Under the stator of an outrunner motor, loose winding wires must be joined, potted and led to three sockets. Design the part that holds them. Heights count up from the motor's foot; radii from its axis.

- Wires: 1.6 mm, in five lanes between radii 58.4 and 65.2, at heights of 7.8 to 9.6. Resin is poured in from above to a height of 11. Above the wires the stator's coils hang down to 13.1; the rotor's ring turns outside the coils, from 14 up.
- Sockets: 10 mm across and 15 mm long, mouths down at -9.7, on radius 61.8 at 191.5°, 206° and 220.5°. They receive 8 mm pins from below.
- Motor base: M3 threads in posts with faces at 6.8, on radius 51 at 30°, 150°, 270°, 199° and 213°. The last two also hold the plug.
- Plug: its face must stop at -12, with a gasket squeezed to 1 mm above it.
- Up to 78.3 V between phases; warm, with vibration and spray.
- Quantity: 20,000 a year.

This is a cup for resin, an insulator and a socket housing at once, so it is moulded in PA6-GF30, which insulates and stands the warmth of the winding.

The wires lie in a ring trough with 1.4 mm walls and a 2 mm floor. Its rim is at 11.5, half a millimetre above the resin and 1.6 mm below the stator's coils.

Three towers hang from the floor. Each socket drops in from above and stands on a 1.3 mm lip, whose 8.6 mm mouth passes the 8 mm pin but not the socket. The push of plugging in then goes into the resin above, and the pull of unplugging into the lip. The resin also covers the sockets' upper ends and bonds them in.

The tower ends lie at -11. Two hollow posts reach on to -12, so the plug stops on them and leaves exactly 1 mm for the gasket, however hard its screws are tightened. Five ears on the inner side meet the base's posts. Trough, towers and posts taper to leave the mould.

CAD program (build123d, mm):

```python
"""Lead holder. A ring trough for the winding's links, with three towers in which its sockets stand on a lip"""

import math
from build123d import *

POST_R, HOLDER_ANGLES, PLUG_ANGLES, POST_Z, SMALL_BOSS = 51, (30, 150, 270), (199, 213), 6.8, 7  # posts for the lead holder and for the phase plug
TROUGH_IN = 55
TROUGH_OUT = 68.6
TROUGH_TOP = 11.5
TROUGH_WALL = 1.4
HOLDER_T = 2
BULLET_R, BULLET_ANGLES, BULLET_Z = (TROUGH_IN + TROUGH_OUT) / 2, (220.5, 206, 191.5), -9.7  # the phase plug goes in under the motor
BULLET_D = 10
BULLET_L = 15
BULLET_PIN = 8
TOWER_D = 13.4
TOWER_LIP = 1.3
PLUG_GASKET_T = 1
PLUG_Z = BULLET_Z - TOWER_LIP - PLUG_GASKET_T
CLEAR = {2: 2.4, 3: 3.4, 4: 4.5, 5: 5.5, 6: 6.6, 8: 8.4}


def polar(radius, angle):
    return radius * math.cos(math.radians(angle)), radius * math.sin(math.radians(angle))


HOLDER_SCREWS = [polar(POST_R, a) for a in HOLDER_ANGLES]
PLUG_SCREWS = [polar(POST_R, a) for a in PLUG_ANGLES]
POSTS = HOLDER_SCREWS + PLUG_SCREWS
BULLETS = [polar(BULLET_R, a) for a in BULLET_ANGLES]


def outline(points, plane=Plane.XY, radius=0):
    with BuildSketch(plane) as sketch:
        Polygon(*points, align=None)
        if radius:
            fillet(sketch.vertices(), radius)
    face = sketch.sketch.face()
    return face if face.normal_at().dot(plane.z_dir) > 0 else -face


def rounded(points, plane=Plane.XY):
    """An outline whose corners (x, y, radius) each have a radius of their own."""
    with BuildSketch(plane) as sketch:
        Polygon(*((x, y) for x, y, _ in points), align=None)
        for x, y, radius in points:
            if radius:
                fillet(sketch.vertices().sort_by_distance((x, y, 0))[0], radius)
    face = sketch.sketch.face()
    return face if face.normal_at().dot(plane.z_dir) > 0 else -face


def level(z):
    return Plane.XY.offset(z)


def turned(half_section):
    """The solid of a half section (radius, z) about the z axis."""
    with BuildPart() as body:
        revolve(outline(half_section, Plane.XZ), Axis.Z)
    return body.part


def turned_round(half_section):
    """The same, from corners (radius, z, fillet)."""
    with BuildPart() as body:
        revolve(rounded(half_section, Plane.XZ), Axis.Z)
    return body.part


def drafted(d, z0, z1, draft=1.5):
    """A boss or core pin, d across at z0, that narrows toward z1."""
    return turned([(0, z0), (d / 2, z0), (d / 2 - abs(z1 - z0) * math.tan(math.radians(draft)), z1), (0, z1)])


SOCKET_TOP, TOWER_BORE, TOWER_END = BULLET_Z + BULLET_L, BULLET_D + 0.1, BULLET_Z - TOWER_LIP


def trough_room(top):
    """The trough up to top, and the three towers' bores down to the sockets' upper ends."""
    inner, outer, lean, corner = TROUGH_IN + TROUGH_WALL, TROUGH_OUT - TROUGH_WALL, (top - POST_Z) * math.tan(math.radians(1)), 0.8
    with BuildPart() as room:
        add(turned_round([(inner, POST_Z, corner), (outer, POST_Z, corner), (outer + lean, top, 0), (inner - lean, top, 0)]))
        with Locations(BULLETS):
            add(drafted(TOWER_BORE + 0.39, POST_Z + corner, SOCKET_TOP, 1))
    return room.part


under, bore, mouth = POST_Z - HOLDER_T, TOWER_BORE / 2, BULLET_PIN / 2 + 0.3
with BuildPart() as holder:
    add(turned([(TROUGH_IN, under), (TROUGH_OUT, under), (TROUGH_OUT - 0.1, TROUGH_TOP), (TROUGH_IN + 0.1, TROUGH_TOP)]))
    with BuildSketch(level(under)):
        for angle in HOLDER_ANGLES + PLUG_ANGLES:
            with PolarLocations(POST_R + 1, 1, angle):
                RectangleRounded(SMALL_BOSS + 3, SMALL_BOSS + 1, 2)
    extrude(amount=HOLDER_T)
    with Locations(PLUG_SCREWS):
        add(drafted(SMALL_BOSS + 0.4, under, PLUG_Z, 0.7))
    with Locations(BULLETS):
        add(drafted(TOWER_D, under, TOWER_END, 0.6))
        add(turned([(0, TOWER_END), (mouth + 0.4, TOWER_END), (mouth, TOWER_END + 0.4), (mouth, BULLET_Z), (bore, BULLET_Z), (bore + 0.15, SOCKET_TOP), (0, SOCKET_TOP)]), mode=Mode.SUBTRACT)
    add(trough_room(TROUGH_TOP), mode=Mode.SUBTRACT)
    with Locations(POSTS):
        add(drafted(CLEAR[3] + 0.3, POST_Z, PLUG_Z, 0.6), mode=Mode.SUBTRACT)

result = holder.part
```
